Over the battery well of a delivery robot, a 152 x 233 mm opening in the chassis, goes a cover that also carries the electronics. From the well's centre, M5 chassis threads lie at (±86, ±120), and the tips of other M5 screws may rise at (±86, ±100). It must hold a power board on a 140 x 74 mm M3 pattern about (0, 84), a control board on 70 x 46 mm about (5, 0), both 8 mm above the chassis top, and a 0.5 kg computer with 3 mm flanges on 126 x 60 mm about (0, -84), fixed by M3 x 6 screws. The battery's plug sits below (-58, 5) and is pulled by hand; suspension towers leave 202 mm of width. The robot runs indoors over sills, and 300 are built a year.

Everything sits on one plane, so a flat laser-cut plate does it: 188 x 268 mm, zinc-plated mild steel. That overlaps the well by about 18 mm on every side and stays 7 mm clear of the towers.

The thickness is 3 mm because of the computer's screws. They are tapped straight into the plate, which gives six turns of M3, and a 6 mm screw through a 3 mm flange ends flush, with nothing pointing at the battery.

The two boards stand on eight clinched standoffs in 4.2 mm holes. Four 5.5 mm holes take the fixing screws, and four more clear the screw tips from below.

A 34 x 44 mm opening over the plug lets two fingers in, so the battery is unplugged without lifting the plate and its boards.

The part in CadQuery (millimetres):

```python
"""Battery lid."""

import cadquery as cq

BATTERY_LEAD = (-58, 5)
BOX_SCREW = (86, 100)
LID, LID_SCREW = (188, 268, 3), (86, 120)
COMPUTER_Y = -84
COMPUTER_HOLES = (126, 60)
BOARD_HOLE_IN = 5
POWER_BOARD = (150, 84, 0, 84)
CONTROL_BOARD = (80, 56, 5, 0)
SIDES = (1, -1)


def four(x, y):
    return [(i * x, j * y) for j in (-1, 1) for i in SIDES]


def grid(pitch, x=0, y=0):
    return [(x + i, y + j) for i, j in four(pitch[0] / 2, pitch[1] / 2)]


def board_holes(board):
    return grid((board[0] - 2 * BOARD_HOLE_IN, board[1] - 2 * BOARD_HOLE_IN), *board[2:])


def rounded(w, h, r, centre=(0, 0)):
    return (
        cq.Workplane("XY")
        .box(w, h, LID[2], centered=(True, True, False))
        .edges("|Z")
        .fillet(r)
        .translate((*centre, 0))
    )


lid = (
    rounded(*LID[:2], 8)
    .faces(">Z")
    .workplane(origin=(0, 0, 0))
    .pushPoints(four(*LID_SCREW) + four(*BOX_SCREW))
    .hole(5.5)
    .pushPoints(board_holes(POWER_BOARD) + board_holes(CONTROL_BOARD))
    .hole(4.2)
    .pushPoints(grid(COMPUTER_HOLES, 0, COMPUTER_Y))
    .hole(3)
    .cut(rounded(34, 44, 6, centre=BATTERY_LEAD))  # two fingers reach the pack's plug
)

result = lid
```
